- Purpose: presses the end flange of a lift's cloth bellows against a plate, all the way round. One bellows has two such ends.
- Bellows outline, from the plates' centre: a 282 mm radius cut by flats at x = ±248 and y = -199, the front corners blended at 60 mm radius.
- The cloth flange is 0.6 mm thick and runs from 3 to 19 mm inside that outline. There the cloth turns away from the plate, and its first fold hangs over the flange from 6 mm above the plate.
- The plates and the cloth flange have 3.4 mm holes at x = ±237, y -90, 0 and 90; x = ±41 and ±123, y -188; x = ±174, y 208; x = ±56, y 265.
- Only the plate's far side can be reached with a tool.
- Robots built: 1,000 a year, both ends clamped on each.

The first fold covers the flange, so no driver reaches a screw head on the cloth side. The clamp therefore carries the threads, and M3 screws come through the plate.

It is 3 mm mild steel, which gives six turns of M3 thread. With the cloth it stands 3.6 mm high, 2.4 mm below the fold.

The strip follows the bellows' outline, 15.5 mm wide. It starts 3 mm inside it and ends 0.5 mm before the cloth turns. Seven threads per piece match the plate's holes.

A full ring would waste the sheet inside it and could not be slipped in from the side under the folds. I split it on the centre line, with a 2 mm gap between halves. The outline is symmetrical, so one half turned over serves the other side, and one drawing covers all four. It is laser-cut and tapped, its edges are broken so that they do not cut the cloth, and it is powder coated with the threads plugged, because the coat would choke an M3 thread.

The model, in build123d:

```python
"""Bellows clamp."""

import math
from build123d import *

PLATE_R = 282
PLATE_HALF = 248
TOP_FRONT = -199
TOP_BLEND = 60
FOLD_DEPTH = 17
CLAMP_T = 3
UP = (0, 0, 1)
RIGHT = (1, 0, 0)
BACK = (0, 1, 0)
CUT = Mode.SUBTRACT


def at(origin, z=UP, x=None):
    """A place: its origin, where its z points, and where its x points."""
    return Location(Plane(origin, x_dir=x or (BACK if abs(z[0]) > 0.99 else RIGHT), z_dir=z))


def level(z, points, way=UP, about=(0, 0)):
    return [at((about[0] + x, about[1] + y, z), way) for x, y in points]


def polar(r, angle):
    return r * math.cos(math.radians(angle)), r * math.sin(math.radians(angle))


def block(x, y, z, mode=Mode.ADD):
    with Locations((sum(x) / 2, sum(y) / 2, sum(z) / 2)):
        Box(abs(x[1] - x[0]), abs(y[1] - y[0]), abs(z[1] - z[0]), mode=mode)


def rod(d, z0, z1, places=((0, 0),), mode=Mode.ADD):
    with Locations(*places), Locations((0, 0, (z0 + z1) / 2)):
        Cylinder(d / 2, abs(z1 - z0), mode=mode)


def drilled(d, depth, places):
    rod(d, 0, -depth, places, CUT)


def deck_outline(inset, z, front=None):
    """The outline of the lift's plates and bellows: a circle with flat sides, and above the lower plate a flat front."""
    with BuildSketch(Plane.XY.offset(z)) as sketch:
        Circle(PLATE_R - inset)
        Rectangle(2 * (PLATE_HALF - inset), 700, mode=Mode.INTERSECT)
        if front:
            with Locations((0, front + inset)):
                Rectangle(700, 200, align=(Align.CENTER, Align.MAX), mode=CUT)
            fillet(sketch.vertices().group_by(Axis.Y)[0], TOP_BLEND - inset)
    return sketch.sketch


CLAMP_INSET = 11
CLAMP_HOLES = [(PLATE_HALF - CLAMP_INSET, y) for y in (-90, 0, 90)] + [(x, TOP_FRONT + CLAMP_INSET) for x in (41, 123)]
CLAMP_HOLES += [polar(PLATE_R - CLAMP_INSET, a) for a in (50, 78)]

with BuildPart() as part:
    extrude(deck_outline(3, 0, TOP_FRONT), CLAMP_T)
    extrude(deck_outline(FOLD_DEPTH + 1.5, 0, TOP_FRONT), CLAMP_T, mode=CUT)
    block((1, 300), (-300, 300), (0, CLAMP_T), Mode.INTERSECT)
    drilled(3, CLAMP_T, level(CLAMP_T, CLAMP_HOLES))

result = part.part
```
